- Joins a plastic clip to the top of a drone's side beam. The clip holds a folded arm during transport.
- Datum: the beam's top face, on its middle line; x along the beam, y outward.
- The beam is 60 mm wide and has M4 threads only near its edges, at x ±16, y ±25.
- The clip's foot is 12 mm along x and 60 mm along y. Its two M4 threads open downward at x 0, y −5 and 13.
- The arm's axis lies 70 mm outward and about 75 mm above the beam. A tug on the arm puts up to 55 N there, in any direction.
- A deck plate begins 32 mm away along x.
- Spray, wash water, road shake. 600 a year.

The clip can only be screwed from below and the beam only from above, so a plate between them takes both sets of screws. The clip goes on first, on the bench.

The worst tug is 55 N up and inward, 125 mm from the plate's inner edge, or 6.9 N m. Tipping over that edge, it pulls the two outer beam screws, 55 mm away, with about 63 N each. That is little, so the screw heads set the thickness. The clip's screws are sunk from below in 9 mm countersinks, which go 2.25 mm deep and leave 1.75 mm of a 4 mm sheet under the clip.

I use 5052-H32, which stands up to fertiliser, cut by laser and then countersunk. The plate is as wide as the beam, 60 mm. Along the beam it is 46 mm, which gives each beam screw 7 mm to the edge and leaves 9 mm to the deck plate.

CAD program (build123d, mm):

```python
"""Clip base."""

from functools import cache
from build123d import *

UP = (0, 0, 1)
PITCH = {3: 0.5, 4: 0.7, 5: 0.8, 10: 1.5, 12: 1.5}  # M12 is fine
CLEAR = {3: 3.4, 4: 4.5, 5: 5.5, 10: 10.5}
BEAM_W = 60
BEAM_Y = 170
BEAM_LAND = (10, 10)  # corner lands that take the screws
BEAM_IN, BEAM_OUT = BEAM_Y - BEAM_W / 2, BEAM_Y + BEAM_W / 2
LAND_Y = (BEAM_IN + BEAM_LAND[0] / 2, BEAM_OUT - BEAM_LAND[0] / 2)
UPPER_CLIP_X = -116
CLIP_BASE, CLIP_BASE_SCREW, CLIP_SCREWS = (46, BEAM_W, 4), 16, (-5, 13)


def rounded(length, width, radius, plane=Plane.XY, at=(0, 0)):
    with BuildSketch(plane) as sketch:
        with Locations(at):
            RectangleRounded(length, width, radius)
    return sketch.sketch


def hole(at, along, d, depth, **more):
    return {"at": list(at), "along": list(along), "d": d, "depth": depth, **more}


def tapped(at, along, size, depth):
    return hole(at, along, round(size - PITCH[size], 2), depth + 4 * PITCH[size], tap=size, tap_depth=depth)


def drill(holes):
    """Drilled holes with their points; a thread stands at its major diameter."""
    tools = []
    for h in holes:
        r, start = h["d"] / 2, Plane(h["at"], z_dir=h["along"])
        tools.append(Solid.make_cylinder(h.get("ream", h["d"]) / 2, h["depth"], start))
        if h.get("angle") != 180:
            tools.append(Solid.make_cone(r, 0, 0.6 * r, start.offset(h["depth"])))
        if "tap" in h:
            tools.append(Solid.make_cylinder(h["tap"] / 2, h["tap_depth"], start))
        if "countersink" in h:
            tools.append(Solid.make_cone(h["countersink"] / 2, 0, h["countersink"] / 2, start))
    add(tools, mode=Mode.SUBTRACT)


BASE_SCREWS = [(UPPER_CLIP_X + x, y) for x in (-CLIP_BASE_SCREW, CLIP_BASE_SCREW) for y in LAND_Y]
UPPER_CLIP_HOLES = [tapped((y, 0, 0), (0, 1, 0), 4, 9.5) for y in CLIP_SCREWS]
CLIP_BASE_SINKS = [hole((0, h["at"][0], 0), UP, CLEAR[4], CLIP_BASE[2] + 1, countersink=9) for h in UPPER_CLIP_HOLES]


@cache
def clip_base_blank():
    with BuildPart() as plate:
        extrude(rounded(*CLIP_BASE[:2], 4), CLIP_BASE[2])
        with Locations(*[(x - UPPER_CLIP_X, y - BEAM_Y) for x, y in BASE_SCREWS]):
            Hole(CLEAR[4] / 2)
    return plate.part


@cache
def make_clip_base():
    with BuildPart() as plate:
        add(clip_base_blank())
        drill(CLIP_BASE_SINKS)
    return plate.part


result = make_clip_base()
```
